A robot's gripper rolls endlessly about its own length. This housing joins it to the wrist. Distances are from the wrist's axis toward the fingertips.

- Wrist block: front face at 40 mm, 44 mm high, with a 33 mm bore and M4 threads on a 35 mm square.
- Roll motor: 32 mm in diameter, inside the block. Its face is at 37 mm, with a 19 mm pilot 2 mm long, and four M3 threads at a radius of 13 mm.
- Slip ring: 35 mm outside, from 56 to 78 mm, bonded in. Its wires leave sideways, on the wrist's side of it.
- The gripper's spindle has two bearings of 37 mm outside diameter, at 80 to 87 and 100 to 107 mm. They go in from the front together with it, and must be held there.
- The turning jaws begin at 113 mm.
- 6.8 kg hangs at 345 mm. Rain and knocks are usual.
- 150 a year.

Motor, slip ring and bearings share one axis, so the housing is turned from 6061 and bored from the front in steps that only widen: 19 mm for the motor's pilot, 33, then 35.05 for the slip ring with room for its bond, and 37 for the bearings. The last step stops the rear bearing, and a circlip in a 39 mm groove holds the front one.

A 5 mm wall at the back carries the motor. Outside it, a 33 mm spigot centres the barrel in the wrist block. The screws lie outside the 42 mm barrel, so the flange is 44 mm square and 6 mm thick.

The payload presses the front bearing with 67 N × 261 / 20 = 870 N. Even so, the 2.5 mm wall sees under 10 MPa in bending.

A 7 mm side hole at 51 mm lets the slip ring's wires out. It takes a rubber grommet, in which the wires are bedded with silicone against rain. At the front only the bearings' own seals keep water from the slip ring, so they must be 6805-2RS. The barrel ends at 112 mm, clear of the jaws.

CAD program (build123d, mm):

```python
"""Roll barrel."""

import math
from build123d import *

SLIP = 0.03  # comes off a shaft that slides in
BOND = 0.05
LEAD_IN = 0.5
WRIST_BLOCK = (22, 32, -18, 40)  # half height, face toward the wrist, back, front
BARREL_D, BARREL_END, BARREL_SCREWS = 42, 112, 17.5
SLIP_RING_Y = (56, 78)
LEAD_HOLE_Y = 51
ROLL_BEARINGS_Y = (80, 100)
X, Y, Z = Vector(1, 0, 0), Vector(0, 1, 0), Vector(0, 0, 1)
CUT = Mode.SUBTRACT
DOWN = (Align.CENTER, Align.CENTER, Align.MAX)
CLEARANCE = {3: 3.4, 4: 4.5, 5: 5.5, 6: 6.6}


def facing(point, out, x=None):
    """A place whose Z points along out."""
    return Plane(point, x_dir=x, z_dir=out).location


def polar(r, degrees):
    return r * math.cos(math.radians(degrees)), r * math.sin(math.radians(degrees))


def square(half):
    return [(a, b) for a in (-half, half) for b in (-half, half)]


def outline(*corners):
    """A polygon; a third number rounds that corner."""
    with BuildSketch(mode=Mode.PRIVATE) as sketch:
        points = [c[:2] for c in corners]
        turning = sum(a[0] * b[1] - a[1] * b[0] for a, b in zip(points, points[1:] + points[:1]))
        Polygon(*(points if turning > 0 else points[::-1]), align=None)
        for u, v, radius in (c for c in corners if len(c) == 3 and c[2]):
            fillet(sketch.vertices().sort_by_distance((u, v, 0))[0], radius)
    return sketch.sketch


def oblong(u0, u1, v0, v1, r=0):
    return outline((u0, v0, r), (u1, v0, r), (u1, v1, r), (u0, v1, r))


def pad(shape, low, high, plane=Plane.XY, at=((0, 0),), mode=Mode.ADD):
    """Extrudes a shape, at each of the places, between two heights over a plane."""
    with BuildSketch(plane.offset(low), mode=Mode.PRIVATE) as sketch:
        with Locations(*at):
            add(shape)
    extrude(sketch.sketch, amount=high - low, dir=plane.z_dir, mode=mode)


def drilled(points, out, d, depth, mouth=0):
    """Holes into a face that looks along out; mouth is the width of a 90 degree chamfer or countersink."""
    with Locations(*[facing(p, out) for p in points]):
        Cylinder(d / 2, depth, align=DOWN, mode=CUT)
        if mouth:
            Cone(d / 2, d / 2 + mouth, mouth, align=DOWN, mode=CUT)


def turned(*profile, axis=Z, mode=Mode.ADD):
    """Revolves corners (radius, length along the axis)."""
    with BuildSketch(Plane((0, 0, 0), x_dir=X, z_dir=X.cross(axis)), mode=Mode.PRIVATE) as sketch:
        add(outline(*profile))
    revolve(sketch.sketch, axis=Axis((0, 0, 0), axis), mode=mode)


def stepped(start, *steps, axis=Z, mode=Mode.ADD, edge=LEAD_IN):
    """A shaft, or with CUT a bore, of steps (diameter, end), with a lead-in at both ends."""
    lead, profile, z = edge if mode == CUT else -edge, [], start
    for d, end in steps:
        profile = profile[:-1] + [(d / 2, end)] if profile and profile[-1][0] == d / 2 else profile + [(d / 2, z), (d / 2, end)]
        z = end
    first, last = profile[0][0], profile[-1][0]
    turned((0, start), (first + lead, start), (first, start + edge), *profile[1:-1], (last, z - edge), (last + lead, z), (0, z), axis=axis, mode=mode)


ROLL_MOTOR_SCREWS = [polar(13, 45 + 90 * k) for k in range(4)]

half, front = WRIST_BLOCK[0], WRIST_BLOCK[3]
clip = ROLL_BEARINGS_Y[1] + 7
with BuildPart() as part:
    stepped(front - 3, (33 - SLIP, front), (BARREL_D, BARREL_END), axis=Y)
    pad(oblong(-half, half, -half, half, 4), -front - 6, -front, Plane.XZ)
    stepped(front - 3, (19, front + 2), (33, SLIP_RING_Y[0]), (35 + BOND, ROLL_BEARINGS_Y[0]), (37, clip), (39, clip + 1.6), (37, BARREL_END), axis=Y, mode=CUT)  # bearings 6805, DIN 472 groove
    drilled([(x, front + 6, z) for x, z in square(BARREL_SCREWS)], Y, CLEARANCE[4], 6)
    drilled([(x, front - 3, z) for x, z in ROLL_MOTOR_SCREWS], -Y, CLEARANCE[3], 5)
    drilled([(-BARREL_D / 2, LEAD_HOLE_Y)], -X, 7, 6)  # the slip ring's leads go in ahead of it, and out here

result = part.part
```
